Design the hollow motor shaft of a small robot joint. A cable tube of 9 mm runs through it and turns slowly with the joint's output.

z starts at the reducer end:

- 0 to 3: a seal of 13 mm outside diameter sits inside the shaft and runs on the tube.
- 0 to 9: wave generator, bore 16.46 with a flat 7.83 from the axis, glued. Its hub, bore 17.1, runs on to 15 and presses on the first bearing.
- 15 to 20 and 45 to 50: ball bearings 17 x 26 x 5. The first must take thrust both ways.
- 25 to 41: magnet ring, bore 19.75, glued.
- 58 to 68.5: brake disc, with the same flatted bore, glued.
- 68.5 to 72: encoder ring, bore 16.45, glued.
- 67.5 to 72: a bearing 9 x 14 x 4.5 inside the shaft steadies the tube.
- A fixed reader begins at 73.

Peak torque is 1.7 N m at 3,000 rpm. Yearly need: 450.

Seal, bearings and rings all sit on one axis, so the shaft is turned from C45, with the two outer bearing seats ground to 17.008 mm. That is a light press, which thin bearings need.

The shoulder at z 20 stops the first bearing, and the wave generator's hub, held by its glue, locks it from the other side. Thrust is therefore held both ways. A 23.9 mm collar from 21 to 25 locates the magnet ring.

Both ends are reduced to 16.4 mm, so the bearings slide over them to their seats. One flat at each end, 7.8 from the axis, turns the wave generator and the brake disc. The flat is only 0.4 deep, as the inner bearing's bore leaves 0.8 mm of wall beneath it.

The bore is 11 mm, which clears the tube by 1 mm all round. Torsion in the thin tail is highest under the flat. With 181 mm² inside the middle of the wall, it is about 1,700 / (2 x 181 x 0.8) = 6 MPa, so strength isn't the limit. The shaft ends at 72, 1 mm short of the reader.

The part in FreeCAD (millimetres):

```python
"""Rotor shaft 17. Here z runs from the reducer's output face, so the shaft starts at z = 20: take off 20 for the brief's z."""

import FreeCAD as App
import Part
from FreeCAD import Vector

BRAKE_H = 18
TUBE_SEAL_H = 3
FLAT_WALL = 0.8
LIGHT_PRESS = 0.004

# shaft
bore, inner, hollow, gland = 17, 19.9, 11, 13
steady_d, steady_l = 14, 4.5

# joint
gear, stack = 30, 22
can_end = gear + 16 + stack
brake_z = can_end + 7


def section_of(points):
    """A turned piece's half section through (r, z), or (r, z, edge) where the corner is broken."""
    line = [Vector(p[0], 0, p[1]) for p in points]
    out = []
    for i, p in enumerate(line):
        if len(points[i]) > 2:
            size = points[i][2]
            to_last = (line[i - 1] - p).normalize()
            to_next = (line[(i + 1) % len(line)] - p).normalize()
            out += [p + to_last * size, p + to_next * size]
        else:
            out.append(p)
    return Part.Face(Part.makePolygon(out + out[:1]))


def turned(points):
    """Revolves a half section about z."""
    return section_of(points).revolve(Vector(0, 0, 0), Vector(0, 0, 1), 360)


def block(x0, x1, y0, y1, z0, z1):
    return Part.makeBox(x1 - x0, y1 - y0, z1 - z0, Vector(x0, y0, z0))


rotor_flat = steady_d / 2 + FLAT_WALL
edge = 0.2

seat, end, front, rear, tail = bore / 2 + LIGHT_PRESS, bore / 2 - 0.3, gear + 10, can_end - 3, brake_z + BRAKE_H - 1
nose, steady = gear - 10, steady_d / 2 - LIGHT_PRESS
floors = (nose + TUBE_SEAL_H, tail - steady_l)
shoulder, collar = inner / 2 - 0.1, inner / 2 + 2

inside = [
    (steady, tail, edge),
    (steady, floors[1]),
    (hollow / 2, floors[1]),
    (hollow / 2, floors[0]),
    (gland / 2, floors[0]),
    (gland / 2, nose, edge),
]
part = turned([
    (end, nose, edge),
    (end, gear),
    (seat, gear + 1),
    (seat, front),
    (shoulder, front, edge),
    (shoulder, front + 1),
    (collar, front + 1, edge),
    (collar, front + 5, edge),
    (shoulder, front + 5),
    (shoulder, rear, edge),
    (seat, rear),
    (seat, brake_z + 2),
    (end, brake_z + 3),
    (end, tail, edge),
    *inside,
])
for low, high in ((nose, gear), (brake_z + 3, tail)):
    part = part.cut(block(rotor_flat, 20, -15, 15, low, high))

result = part
Part.show(result)
```
